- Caps a slim tower and steadies a vertical shaft that turns without limit.
- Datum: shaft axis and the plate's top face.
- Bearing on the axis: 15 × 24 × 5 mm, its upper face level with the datum. It goes in from above.
- Eight leads on each side of the shaft pass through the bearing's bore and turn with it, out to 7.4 mm from the axis.
- Four posts, 12 mm across, on a 51 mm square, end 6 mm below the datum, each with an M3 thread.
- A tilting body sweeps past 65 mm from the axis at this level.
- Sideways load on the bearing: 77 N.
- Dry room. Yearly need: 60.

The posts set the outline: 51 + 12 = 63 mm square, flush with their outer sides. With 4 mm corner radii it reaches 43 mm from the axis, 22 mm short of the sweeping body.

A 6 mm plate alone would leave only 1 mm under a 5 mm bearing. A round boss, 32 mm across, hangs 4 mm below the plate, so the bearing's shoulder is 5 mm thick while the rest stays thin.

It is milled from 6061 and anodised black. The seat is bored from above to N7, and a 20 mm hole follows through the shoulder in the same setting. The shoulder holds 2 mm of the outer ring's width, and the turning leads clear the hole by more than 2 mm. Four countersunk holes take the post screws, so their heads lie flush on top. The sideways 77 N bears on the seat's wall, not on the shoulder: over 24 × 5 mm that is about 0.64 MPa, very little for 6061.

CAD program (FreeCAD, mm):

```python
"""Top plate. z = 0 is the plate's underside, round the boss; the brief's datum, the top face, is at z = 6."""

import FreeCAD as App
import Part
from FreeCAD import Vector

CLEAR = {2.5: 2.9, 3: 3.4, 4: 4.5}
SUNK_HEAD = 6.72  # ISO 10642 M3
LEAD_IN, EDGE = 0.4, 0.5
TOP_BEARING = (15, 24, 5)  # 6802
LIP = 2  # width of the shoulder behind an outer ring
TOP_SEAT = TOP_BEARING[1] - 0.015  # N7
PLATE_T = 6
POST_D = 12
UPPER_PITCH = 51
CORNER_R = 4
BOSS_D, BOSS_H = 32, 4


def square(pitch):
    """The four corners of a pattern about the origin."""
    return [(sx * pitch / 2, sy * pitch / 2) for sx, sy in ((-1, -1), (1, -1), (1, 1), (-1, 1))]


def seat(diameter, depth):
    """A bore with a lead-in."""
    r = diameter / 2
    bore = Part.makeCylinder(r, depth, Vector(0, 0, PLATE_T - depth))
    lead_in = Part.makeCone(r, r + LEAD_IN, LEAD_IN, Vector(0, 0, PLATE_T - LEAD_IN))
    return bore.fuse(lead_in)


def sunk_hole(x, y):
    r, head_r = CLEAR[3] / 2, SUNK_HEAD / 2
    sink = head_r - r
    hole = Part.makeCylinder(r, PLATE_T, Vector(x, y, 0))
    head = Part.makeCone(r, head_r, sink, Vector(x, y, PLATE_T - sink))
    return hole.fuse(head)


def rim(part):
    """The outer edges of the top face."""
    return [e for e in part.Edges if e.CenterOfMass.z > PLATE_T - 0.01]


side = UPPER_PITCH + POST_D
plate = Part.makeBox(side, side, PLATE_T, Vector(-side / 2, -side / 2, 0))
corners = [e for e in plate.Edges if abs(e.CenterOfMass.z - PLATE_T / 2) < 0.01]
plate = plate.makeFillet(CORNER_R, corners)
plate = plate.makeChamfer(EDGE, rim(plate))
boss = Part.makeCylinder(BOSS_D / 2, BOSS_H, Vector(0, 0, -BOSS_H))
plate = plate.fuse(boss).removeSplitter()

plate = plate.cut(seat(TOP_SEAT, TOP_BEARING[2]))
plate = plate.cut(Part.makeCylinder(TOP_BEARING[1] / 2 - LIP, PLATE_T + BOSS_H, Vector(0, 0, -BOSS_H)))
for x, y in square(UPPER_PITCH):
    plate = plate.cut(sunk_hole(x, y))

result = plate.removeSplitter()
Part.show(result)
```
